A copper bar, 60 x 20, leaves each pole chamber of a 690 V circuit breaker through a window in the rear wall. This part carries the bar, insulates it and shuts the window. Measure from the bar's middle and from the window frame's inner face, in mm.

- Bar: from 19 behind the face to 46 in front. An upright 9 mm hole passes through it at the face.
- Window: 80.6 x 30.6, about 13 deep. The frame round it reaches 22 up and 23 down; the chamber is 86 wide.
- Front housing: two rails, 27 to either side, 50 below the bar's middle, from 27 to 43 in front. Each ends at a stop that rises to 25 below the middle.
- Braids cover the bar's top from 7 in front onward. The moving contact's legs swing beside the bar, 60.6 apart.

The housings close on each other along the bar. A fault pulls the bar forward with an estimated 2 kN. 60,000 a year are needed.

Glass-filled polyester (BMC) insulates, stands the heat of a 2000 A bar and can be compression moulded round it. The resin also fills the bar's 9 mm hole, and that plug stops the smooth copper from sliding.

A 5 mm plate covers the window from inside and leaves 2 mm to the nearest braid. Its collar enters the window by 8 mm with 0.2 to spare all round.

Under the bar a 4 mm slab stands on two legs that reach down to the rails. The legs end against the stops, 43 mm in front of the frame, while the plate lies on the frame itself. Closing the housings therefore traps the holder, and it needs no screws beside the live bar.

The 2 kN goes through the legs' ends into the stops: 2 x 4.25 x 24.7 = 210 mm², or about 10 MPa. Slab and legs are 59 mm wide over all, which lets the contact's legs swing past. The soles rise forward by the 0.5° of draft.

The part in build123d (millimetres):

```python
"""Lower holder. A bed on two legs carries the bar. It slides along the front housing's rails to their stops, and the rear housing shuts it in.
y runs rearward from the front housing's front face, and the window frame's inner face is at FRAME_Y. x and z count from the bar's middle; only LOWER_Z and BED_Z are heights above the breaker's foot."""

from build123d import *

PLAY = 0.2  # between collar and window, on each side
DRAFT = 0.5
SIDES = (-1, 1)
DEPTH = 167
FRAME_Y = 149
LOWER_Z = 57
LOWER_SEAT = (80.6, 30.6)  # the lower windows' inside
BAR_WIDE = 60
BAR_THICK = 20
KEY_D = 9
LOWER_FRONT = 103
HOLDER_T, HOLDER_HALF, COLLAR_LONG = 5, 42.4, 8
BED_X = (24.5, 29.5)
BED_Z = 7
BED_T = 4
BED_FRONT = 106


def profile(*corners):
    """A polygon through (u, v) or, with a rounded corner, (u, v, radius)."""
    points = [c[:2] for c in corners]
    turn = sum(a[0] * b[1] - a[1] * b[0] for a, b in zip(points, points[1:] + points[:1]))
    with BuildSketch() as sketch:
        Polygon(*(points if turn > 0 else points[::-1]), align=None)
        for u, v, radius in (c for c in corners if len(c) == 3):
            fillet(sketch.vertices().sort_by_distance((u, v, 0))[0], radius)
    return sketch.sketch


def rect(u0, u1, v0, v1, radius=0):
    with BuildSketch() as sketch:
        with Locations(((u0 + u1) / 2, (v0 + v1) / 2)):
            RectangleRounded(abs(u1 - u0), abs(v1 - v0), radius) if radius else Rectangle(abs(u1 - u0), abs(v1 - v0))
    return sketch.sketch


def discs(diameter, *centres):
    with BuildSketch() as sketch:
        with Locations(*centres):
            Circle(diameter / 2)
    return sketch.sketch


def both_sides(half):
    """The whole outline of which half is the right side, from the bottom up."""
    return profile(*half, *((-c[0], *c[1:]) for c in half[::-1]))


def drafted(plane, depth, *sketches, angle=DRAFT, floor=0):
    """Prisms from the plane along its normal, which narrow by the draft on their way; floor is the radius round their far end."""
    way = plane.z_dir * (1 if depth > 0 else -1)
    prisms = [Solid.extrude(plane * face, plane.z_dir * depth) for sketch in sketches for face in sketch.faces()]
    prisms = [p.draft([f for f in p.faces() if abs(f.normal_at().dot(way)) < 0.5], Plane(plane.origin, z_dir=way), angle) for p in prisms]
    return [p.fillet(floor, p.faces().sort_by(Axis(plane.origin, way))[-1].edges()) if floor else p for p in prisms]


def boss(y0, y1, *sketches, angle=DRAFT):
    """Adds drafted metal or resin from y0 to y1; the sketches are front views."""
    add(drafted(Plane.XZ.offset(-y0), y0 - y1, *sketches, angle=angle))


def pocket(y0, y1, *sketches, angle=DRAFT, floor=0):
    """Cuts drafted pockets, open at y0, with their floor at y1."""
    add(drafted(Plane.XZ.offset(-y0), y0 - y1, *sketches, angle=angle, floor=floor), mode=Mode.SUBTRACT)


def bore_y(y0, y1, *sketches):
    """Cuts parallel seats and pin holes from y0 to y1."""
    for sketch in sketches:
        extrude(Plane.XZ.offset(-y0) * sketch, y0 - y1, mode=Mode.SUBTRACT)


def holder(outline, window, shelf, front, screws=()):
    """A plate moulded round the terminal: it shuts the window from inside, and its collar fits into it. The shelf reaches forward."""
    with BuildPart() as plug:
        boss(FRAME_Y, FRAME_Y - HOLDER_T, outline)
        boss(FRAME_Y, FRAME_Y + COLLAR_LONG, rect(*[s * (size / 2 - PLAY) for size in window for s in SIDES], 1))
        boss(FRAME_Y, front, shelf)
        if screws:
            pocket(FRAME_Y - HOLDER_T, FRAME_Y, discs(5.5, *screws))
        bore_y(DEPTH, LOWER_FRONT, rect(-BAR_WIDE / 2, BAR_WIDE / 2, -BAR_THICK / 2, BAR_THICK / 2))
        with Locations((0, FRAME_Y)):
            Cylinder(KEY_D / 2, BAR_THICK)
    return plug.part


(inner, outer), sole, under = BED_X, BED_Z - LOWER_Z, -BAR_THICK / 2 - BED_T
bed = both_sides([(inner, under, 2), (inner, sole), (outer, sole), (outer, 0)])

result = holder(rect(-HOLDER_HALF, HOLDER_HALF, -21, 21, 3), LOWER_SEAT, bed, BED_FRONT)
```
